- The sliding lower half of an exoskeleton's left shank: it carries the ankle and sets the shank's length.
- Datum: the ankle axis, heights upward.
- Ankle fork: a pocket 32.08 wide and 17 deep, from 24 to 67 up, with two M6 screws at 34 and 57. The fit passes the full bending moment.
- Upper shank: a channel 32.2 wide. The knee axis stands 325 to 495 above the ankle, in steps of 5.
- Clamp: two M6 studs, 196 and 247 below the knee, pull on a common nut plate 14 wide and 6.35 thick, on the patient's side. Nothing may protrude there.
- Index pin: diameter 3, from the rear, 228 below the knee.
- The length must be readable at the channel's lower end, 256 below the knee.
- Load: 1,260 N on the ball of the foot, 152 ahead of the ankle.
- 100 a year.

Rolling over the toes bends the bar with 1,260 N x 152 mm = 192 N m, fore and aft. So the section stands with its 32 mm that way and is 14 thick. It is 288 long, milled from 7075-T6.

A through slot 7.5 wide lets the studs travel, and its ends stop them at both limits. On the patient's side it widens to a track 14.5 wide and 6.5 deep, in which the nut plate lies flush and can't turn.

The rear edge has 35 index holes, 3.1 wide and 4.5 deep, one for each 5 mm step. They make the weakest section, at about 95 MPa nominal against a yield of some 500.

The lower end stays whole apart from two M6 threads. Its flanks are held to 0.02 mm and masked in anodising, since play in the pocket would load its mouth. Ticks every 10 mm, cut 0.3 deep, show the length.

The part in build123d (millimetres):

```python
"""Shank bar left."""

import math
from build123d import *

SHANK_LIMITS = (420, 590)
LENGTH_STEP = 5
PITCH = {3: 0.5, 4: 0.7, 5: 0.8, 6: 1, 8: 1.25, 12: 1.75}
LEVER_BACK = -12
CHANNEL_END = 256
BAR_W = 32
BAR_BACK = -26
BAR_LENGTH = 312
SHANK_CAMS = (196, 247)
SHANK_INDEX = 228
BAR_MID, NUT_TRACK = (BAR_BACK + LEVER_BACK) / 2, BAR_BACK + 6.5
ANKLE_HEIGHT = 95
BAR_FOOT = 24
BAR_SCREWS = (34, 57)
SIDE = Plane.YZ  # sketch in (y, z), heights along x
ORIGIN = [(0, 0)]


def outline(points):
    """A polygon; a third number rounds that corner, or chamfers it if negative."""
    runs = []
    for before, (x, y, *size), after in zip(points[-1:] + points[:-1], points, points[1:] + points[:1]):
        corner, size = Vector(x, y), sum(size)
        back, on = (Vector(before[:2]) - corner).normalized(), (Vector(after[:2]) - corner).normalized()
        half = math.radians(back.get_angle(on)) / 2
        leg = size / math.tan(half) if size > 0 else -size
        crown = corner + (back + on).normalized() * (size / math.sin(half) - size) if size > 0 else None
        runs.append((corner + back * leg, crown, corner + on * leg))
    with BuildSketch() as sketch:
        with BuildLine():
            for (start, crown, end), following in zip(runs, runs[1:] + runs[:1]):
                if crown is not None:
                    ThreePointArc(start, crown, end)
                elif start != end:
                    Line(start, end)
                if end != following[0]:
                    Line(end, following[0])
        make_face()
    return sketch.sketch


def discs(diameter, spots=ORIGIN):
    with BuildSketch() as sketch:
        with Locations(*spots):
            Circle(diameter / 2)
    return sketch.sketch


def slot(start, end, width, pin=None):
    """A slot from centre to centre; with a pin, one whose ends stop that pin there."""
    a, b = Vector(start), Vector(end)
    with BuildSketch() as sketch:
        with Locations((a + b) / 2):
            SlotOverall((b - a).length + (pin or width), width, rotation=math.degrees(math.atan2(b.Y - a.Y, b.X - a.X)))
    return sketch.sketch


def pad(sketch, low, high, plane=Plane.XY, mode=Mode.ADD):
    extrude(plane.offset(min(low, high)) * sketch, amount=abs(high - low), dir=plane.z_dir, mode=mode)


def pocket(sketch, low, high, plane=Plane.XY):
    pad(sketch, low, high, plane, Mode.SUBTRACT)


def tapped(size, face, end, spots, plane=Plane.XY, blind=False):
    """Threads from face to end; a blind one is drilled three pitches deeper."""
    pocket(discs(size, spots), face, end, plane)
    if blind:
        pocket(discs(round(size - PITCH[size] + 0.01, 1), spots), end, end + math.copysign(3 * PITCH[size], end - face), plane)


SHANK_TICKS = [[(way * x, length - ANKLE_HEIGHT - CHANNEL_END, LEVER_BACK - 0.3) for x in (6, 10 if length % 50 else 13)]
               for way in (-1, 1) for length in range(SHANK_LIMITS[0], SHANK_LIMITS[1] + 1, 2 * LENGTH_STEP)]

half = BAR_W / 2
shortest, longest = (length - ANKLE_HEIGHT for length in SHANK_LIMITS)
low, high = shortest - SHANK_CAMS[1], longest - SHANK_CAMS[0]
with BuildPart() as bar:
    pad(outline([(-half, BAR_FOOT, 5.5), (half, BAR_FOOT, 5.5), (half, BAR_LENGTH, 3), (-half, BAR_LENGTH, 3)]), BAR_BACK, LEVER_BACK)
    tapped(6, LEVER_BACK, BAR_BACK, [(0, y) for y in BAR_SCREWS])
    pocket(slot((0, low), (0, high), 7.5, 6), BAR_BACK, LEVER_BACK)
    pocket(slot((0, low - 1), (0, high + 1), 14.5), BAR_BACK, NUT_TRACK)  # track of the clamp nut
    pocket(discs(3.1, [(length - SHANK_INDEX, BAR_MID) for length in range(shortest, longest + 1, LENGTH_STEP)]), half - 4.5, half, SIDE)
    for start, end in SHANK_TICKS:
        pocket(slot(start[:2], end[:2], 1.2), start[2], LEVER_BACK)

result = bar.part
```
